Wheelchairs roll into the middle of a gait trainer from behind. Design the floor they roll on.

Measured forward from the frame's rear end:
- The side walls are 532 mm apart; the front wall is at 2,172 mm.
- Five cross bars, 40 mm wide, have their tops 9 mm above the ground and their middles at 30, 600, 1,170, 1,650 and 2,130 mm. Each has an M4 thread 225 mm either side of the middle.
- Rubber strips will be glued underneath between the bars, at most 143 mm apart. They touch the ground when a wheel passes.
- Wheel load: about 600 N.
- The surface may be 15 mm above the ground at most, with nothing standing proud, and wheels must get up to it from the ground without a kerb.
- The machine is short of mass allowance. 60 a year.

One sheet does it: 3 mm aluminium 5052, laser cut and bent once. On the bars its top lies 12 mm up. At about 9.5 kg it saves some 18 kg against the same sheet in steel.

It is 531 mm wide, which leaves 0.5 mm at each wall. Just behind the frame the last 48 mm bend down by 10°, and the lower edge ends 0.7 mm above the ground, so a wheel meets little more than the sheet's own thickness. The bend has a 6 mm inner radius.

Ten countersunk holes, 9 mm across, sink the M4 heads. The ramp's free corners are rounded to 10 mm, and the cut edges are broken by 0.2 mm because hands and tyres meet them.

The part in CadQuery (millimetres):

```python
"""Well floor. y runs rearward, with the frame's rear end at y = 1600. z = 0 is the sheet's underside, 9 above the ground."""

import math
import cadquery as cq

COVER_R = 6
WELL_X = 266
SEAM_Y = -570  # the floor's front edge
EDGE_BREAK = 0.2  # the large sheets that a hand meets are brushed as flat blanks, which breaks their cut edges by so much
FRAME_REAR = 1600
FLOOR_BARS_Y = (-530, -50, 430, 1000, 1570)
FLOOR_T = 3
FLOOR_SCREW_X = 225
RAMP_START, RAMP_L, RAMP_ANGLE = 2, 48, 10  # the floor's rear edge is bent down to the ground
CLEAR = {3: 3.4, 4: 4.5, 5: 5.5, 6: 6.6, 8: 9, 10: 11, 12: 13.5}  # ISO 273 medium

x = WELL_X - 0.5
setback = (COVER_R + FLOOR_T) * math.tan(math.radians(RAMP_ANGLE / 2))  # each wall ends short of the corner by so much
bend_y = FRAME_REAR + RAMP_START - setback


def wall(length, corner_r):
    """A flat wall that runs rearward from its bend at y = 0, with its free corners rounded and its cut edges chamfered."""
    return (
        cq.Workplane("XY")
        .box(2 * x, length, FLOOR_T, centered=(True, False, False))
        .edges("|Z and >Y")
        .fillet(corner_r)
        .faces("<Z or >Z")
        .edges("not <Y")
        .chamfer(EDGE_BREAK)
    )


floor = wall(bend_y - SEAM_Y, 3).rotate((0, 0, 0), (0, 0, 1), 180).translate((0, bend_y, 0))
ramp = (
    wall(RAMP_L - setback, 10)
    .translate((0, bend_y, 0))
    .rotate((0, bend_y, -COVER_R), (1, bend_y, -COVER_R), -RAMP_ANGLE)
)
bend = (
    cq.Workplane("XZ", origin=(0, bend_y, 0))
    .moveTo(0, FLOOR_T / 2)
    .rect(2 * x, FLOOR_T)
    .revolve(RAMP_ANGLE, (0, -COVER_R), (-1, -COVER_R))
)

result = (
    floor.union(bend, tol=1e-4)
    .union(ramp, tol=1e-4)
    .copyWorkplane(cq.Workplane("XY", origin=(0, 0, FLOOR_T)))
    .pushPoints([(s * FLOOR_SCREW_X, y) for s in (-1, 1) for y in FLOOR_BARS_Y])
    .cskHole(CLEAR[4], 9, 90)
)
```
